Design the closing case of a flat joint drive for a walking exoskeleton. It holds the motor's stator and leads its heat away. Heights are from the drive housing's end face.

1. Housing: 88 mm across, six M3 threads on an 82 mm circle, an O-ring groove from 72 to 76 mm in its face. A centring rim of 69.97 mm rises 4 mm from it.
2. Stator: 69.95 mm across, its core from 5.5 to 11.5 mm, its windings 66 mm across and up to 14.5 mm. It takes a reaction of 0.6 N m and must sit true to the rim.
3. Angle sensor: 20 mm body, 2 mm deep under a 26 mm flange that seats at 17 mm.
4. A cable tray stands on the same face. Its round key, 9.6 mm wide, enters 1 mm at 33 mm radius, on the side where the motor's 3.3 mm lead and the 1.5 mm lead of its Hall sensors and thermistor leave, midway between two screws.
5. An outer cover leaves 45 mm of radius at the screw heads and 38 mm at the top.

Yearly need: 400.

Stator and centring rim must share one axis, so a single bore of 70.1 mm takes both. That makes the case a turned part, done in two holdings, then notched and drilled on the mill. I choose 7075, anodised. It conducts the heat of the bonded stator to the flange, and so to the housing. In the bore the stator has 0.15 mm of play and the rim 0.13 mm, which could set their axes 0.14 mm apart. Three 0.07 mm steel shims, evenly spaced round the stator and left in the glue, let it shift by only 0.01 mm and bring that down to 0.075 mm.

The bore ends in a shoulder 11.5 mm up, which sets the core's height. Above it the room is 67 mm wide, 0.5 mm clear of the windings all round, and 0.5 mm remain over them below the 2 mm roof. The sensor sits in a 20.1 mm hole in that roof.

The body is 74 mm across, a wall of just under 2 mm, and fits under the cover. The flange is 3 mm thick and 88 mm across, and covers the O-ring groove fully. One 10 mm notch through roof and upper wall lets the leads out and takes the tray's key.

CAD program (CadQuery, mm):

```python
"""Motor case. The housing's end face, from which the brief counts heights, is at z = 31."""

import cadquery as cq

DRIVE_D = 88
SPLINE_D = 70
HOUSING_TOP = 31
WINDING_D = 66
STACK_Z1 = 42.5
BELL_D, BELL_FLANGE_Z, BELL_ROOF_Z, BELL_TOP, BELL_R, BELL_NOTCH = 74, 34, 46, 48, 41, 10
SENSOR_D = 20
CLEAR = {3: 3.4, 4: 4.5, 5: 5.5, 6: 6.6}


def turned(profile):
    """Revolves (diameter, z) corners about z."""
    return (
        cq.Workplane("XZ")
        .polyline([(d / 2, z) for d, z in profile])
        .close()
        .revolve(360, (0, 0, 0), (0, 1, 0))
    )


def slot(w, x0, x1, z0, z1):
    """A slot along x between two centres."""
    return (
        cq.Workplane("XY", origin=((x0 + x1) / 2, 0, z0))
        .slot2D(abs(x1 - x0) + w, w)
        .extrude(z1 - z0)
    )


BELL_BORE = SPLINE_D + 0.1  # the stator is bonded in
BELL_OUTSIDE = [(DRIVE_D, HOUSING_TOP), (DRIVE_D, BELL_FLANGE_Z), (BELL_D, BELL_FLANGE_Z), (BELL_D, BELL_TOP - 1), (BELL_D - 2, BELL_TOP)]
BELL_INSIDE = [(SENSOR_D + 0.1, BELL_TOP), (SENSOR_D + 0.1, BELL_ROOF_Z), (WINDING_D + 1, BELL_ROOF_Z), (WINDING_D + 1, STACK_Z1), (BELL_BORE, STACK_Z1),
               (BELL_BORE, HOUSING_TOP + 0.3), (BELL_BORE + 0.6, HOUSING_TOP)]


def make_motor_case():
    bolt_holes = (
        cq.Workplane("XY", origin=(0, 0, HOUSING_TOP))
        .polarArray(BELL_R, 30, 360, 6)
        .circle(CLEAR[3] / 2)
        .extrude(BELL_FLANGE_Z - HOUSING_TOP)
    )
    return (
        turned(BELL_OUTSIDE + BELL_INSIDE)
        .cut(bolt_holes)
        .cut(slot(BELL_NOTCH, WINDING_D / 2, DRIVE_D / 2, STACK_Z1 + 0.5, BELL_TOP))  # the motor's leads
    )


result = make_motor_case()
```
